Two small servomotors drive a robot wrist's spur gears, and one plate has to hold them and keep grease out of them. Put the origin midway between two 4 mm dowels, 76 mm apart across. Motor axes are at (21.5, 31.7) and (-21.5, 27.7); each motor is 40 mm square with a sealed shaft, a 30 mm pilot, 3 mm high, and four M3 holes on 46 mm. The housing's gear rooms are 15.5 mm in radius round (18, 12) and (-18, 8) and run on to 10 mm round the motor axes. M3 threads wait at (0, -1) and (0, 56). The opening round the plate spans 93 mm across, from -9.5 mm (-12 mm below the second gear room) to 61.5 mm. Gear centres must hold at 20 mm, with 17.6 mm pinions and 0.48 N m rated. Yearly need: 50.

Torque is small: 0.48 N m on an 8 mm pitch radius is 60 N. Position and sealing decide the plate. It is milled from 6 mm thick 6061-T6, so pilots and dowel holes can be cut to one reference.

Each motor centres in a 30 mm bore through the plate. The 17.6 mm pinion passes that bore, so a motor comes out with its pinion on. The motor's screws go into M3 threads in the plate itself, and the two dowels hold the gear centres; the two M3 screws only clamp.

The open bores let grease up to the motors' faces, where the shaft seals stop it. One thread of each motor, at (5.2, 15.4) and (-5.2, 11.4), lies 13.2 mm from its gear room's centre and so opens into the 15.5 mm room. Grease would creep out past these two screws and under the motors' flanges. So the two screws go in with thread sealant, and each motor's flange gets a thin bead of sealant round its pilot, in the bore's 0.5 mm chamfer, where it doesn't hold the flange off the plate. Both are cleaned off and renewed whenever a motor comes out.

The outline is 90 x 68 mm with 9 mm corners. A straight lower edge would leave just 0.5 mm of land round the lower gear room, too little for sealant. There the edge bulges by 2.5 mm, an 18.5 mm radius round (-18, 8), which keeps 3 mm of land and still leaves 1.5 mm in the opening.

CAD program (build123d, mm):

```python
"""Motor plate. The brief's origin, midway between the dowels, is at (0, -98) here; z = 0 lies on the housing, and the motors sit on z = -6."""

import math
from collections import namedtuple
from build123d import *

def circle(count, across, first=0, about=(0, 0)):
    """Points on a bolt circle: evenly spaced, or at the angles listed."""
    angles = [first + 360 * k / count for k in range(count)] if isinstance(count, int) else count
    return [(about[0] + across / 2 * math.cos(math.radians(a)), about[1] + across / 2 * math.sin(math.radians(a))) for a in angles]


def corners(wide, high, about=(0, 0)):
    return [(about[0] + i * wide / 2, about[1] + k * high / 2) for i, k in ((-1, -1), (1, -1), (1, 1), (-1, 1))]


def mirrored(half):
    """A symmetric run of points, from its right half."""
    return [(-p[0], *p[1:]) for p in half[::-1]] + half


CLEAR = {3: 3.4, 4: 4.5, 5: 5.5, 6: 6.6, 8: 9, 10: 11, 12: 13.5, 16: 18}
DRAFT = 1.5
DOWEL_PLAY = 0.02
Motor = namedtuple("Motor", "frame corner pilot bolts screw flange shaft reach key stator brake encoder socket")
MOTORS = {
    130: Motor(130, 165, 110, 145, 8, 12, 19, 40, 6, 100, 38, 32, 28),
    90: Motor(90, 114, 80, 100, 6, 8, 14, 42, 5, 92, 36, 28, 62),
    60: Motor(60, 80, 50, 70, 4, 6, 9, 20, 3, 48, 24, 18, 24),
    40: Motor(40, 54, 30, 46, 3, 5, 8, 22, 0, 62, 26, 20, 0),
}
Gears = namedtuple("Gears", "module pinion wheel")
WRIST_GEARS = Gears(0.8, 20, 30)


def centres(gears):
    return gears.module * (gears.pinion + gears.wheel) / 2


HYPOID_AT = {"bend": (18, -86), "twist": (-18, -90)}  # the gear rooms' centres, where the driven wheels turn
WRIST_MOTOR_TURN = {"bend": 80, "twist": 100}
WRIST_MOTOR_AT = {j: circle([WRIST_MOTOR_TURN[j]], 2 * centres(WRIST_GEARS), about=HYPOID_AT[j])[0] for j in HYPOID_AT}
MOTOR_PLATE = (90, 68, 6)
MOTOR_PLATE_Z = -72
MOTOR_PLATE_SCREWS = [(0, -99), (0, -42)]
SLEEVE_WAY = 30
SPUR_ROOM_R, MOTOR_PLATE_R, MOTOR_PLATE_LAND = SLEEVE_WAY / 2 + 0.5, 9, 3  # the plate shuts both spur rooms, and bulges round the lower one to keep a land for the sealant
MOTOR_PLATE_DOWELS = mirrored([(38, -98)])
FLANGE_DOWEL = (4, 10)
CUT = Mode.SUBTRACT
AXES = {"X": Vector(1, 0, 0), "Y": Vector(0, 1, 0), "Z": Vector(0, 0, 1)}
PLANES = {"X": Plane.YZ, "Y": Plane.XZ, "Z": Plane.XY}
ORIGIN = [(0, 0)]


def station(axis, level, point=(0, 0), way=1):
    """A frame on that level whose z points along the axis, or against it."""
    u, v = point
    origin = {"X": (level, u, v), "Y": (u, level, v), "Z": (u, v, level)}[axis]
    return Plane(origin, x_dir=AXES["Y" if axis == "X" else "X"], z_dir=AXES[axis] * way).location


def tangents(wheels):
    """For circles (centre, radius) in anticlockwise order: the angle of the outward normal on each straight between two."""
    pairs = zip(wheels, wheels[1:] + wheels[:1])
    return [math.degrees(math.atan2(q[1] - p[1], q[0] - p[0]) - math.acos((r - s) / math.dist(p, q))) for (p, r), (q, s) in pairs]


def wrapped(wheels):
    """The outline of a band drawn tight round circles."""
    normals = tangents(wheels)
    arcs = [circle([a, a + (b - a) % 360 / 2, b], 2 * r, about=c) for (c, r), a, b in zip(wheels, normals[-1:] + normals, normals)]
    with BuildSketch(mode=Mode.PRIVATE) as sketch:
        with BuildLine():
            for arc, following in zip(arcs, arcs[1:] + arcs[:1]):
                ThreePointArc(*arc)
                Line(arc[2], following[0])
        make_face()
    return sketch.sketch


def prism(sketch, a, b, axis="Z", mode=Mode.ADD, taper=0):
    return extrude(Pos(AXES[axis] * a) * (PLANES[axis] * sketch), abs(b - a), dir=AXES[axis] * math.copysign(1, b - a), taper=taper, mode=mode)


def boss(across, root, face, at=ORIGIN, axis="Z", draft=DRAFT, mode=Mode.ADD):
    """A cast round boss, of that size at its face."""
    with Locations(*[station(axis, root, p, math.copysign(1, face - root)) for p in at]):
        Cone(across / 2 + abs(face - root) * math.tan(math.radians(draft)), across / 2, abs(face - root), align=(Align.CENTER, Align.CENTER, Align.MIN), mode=mode)


def rod(across, a, b, at=ORIGIN, axis="Z", mode=Mode.ADD, on=Location()):
    with Locations(*[on * station(axis, (a + b) / 2, p) for p in at]):
        Cylinder(across / 2, abs(b - a), mode=mode)


def drill(across, a, b, at=ORIGIN, axis="Z", on=Location()):
    rod(across, a, b, at, axis, CUT, on)


def seat(across, mouth, floor, at=ORIGIN, axis="Z", lead=0.5):
    """A bore that fits, with its lead-in chamfer."""
    drill(across, mouth, floor, at, axis)
    boss(across, mouth, mouth + math.copysign(lead, floor - mouth), at, axis, 45, CUT)


def moved(points, by):
    return [(p[0] + by[0], p[1] + by[1]) for p in points]


def motor_bolts(size):
    return circle(4, MOTORS[size].bolts, 45)


def motor_plate_outline(play=0):
    first, *others = [(at, MOTOR_PLATE_R + play / 2) for at in corners(MOTOR_PLATE[0] - 2 * MOTOR_PLATE_R, MOTOR_PLATE[1] - 2 * MOTOR_PLATE_R, (0, MOTOR_PLATE_Z))]
    bulge = (HYPOID_AT["twist"], SPUR_ROOM_R + MOTOR_PLATE_LAND + play / 2)
    return wrapped([first, bulge, *others])


motor, thick = MOTORS[40], MOTOR_PLATE[2]
with BuildPart() as plate:
    prism(motor_plate_outline(), -thick, 0)
    for at in WRIST_MOTOR_AT.values():
        seat(motor.pilot, -thick, 0, [at])
        drill(motor.screw, -thick, 0, moved(motor_bolts(40), at))  # one of each four opens into a gear room: its screw takes thread sealant
    drill(CLEAR[3], -thick, 0, MOTOR_PLATE_SCREWS)
    drill(FLANGE_DOWEL[0] + DOWEL_PLAY, -thick, 0, MOTOR_PLATE_DOWELS)

result = plate.part
```
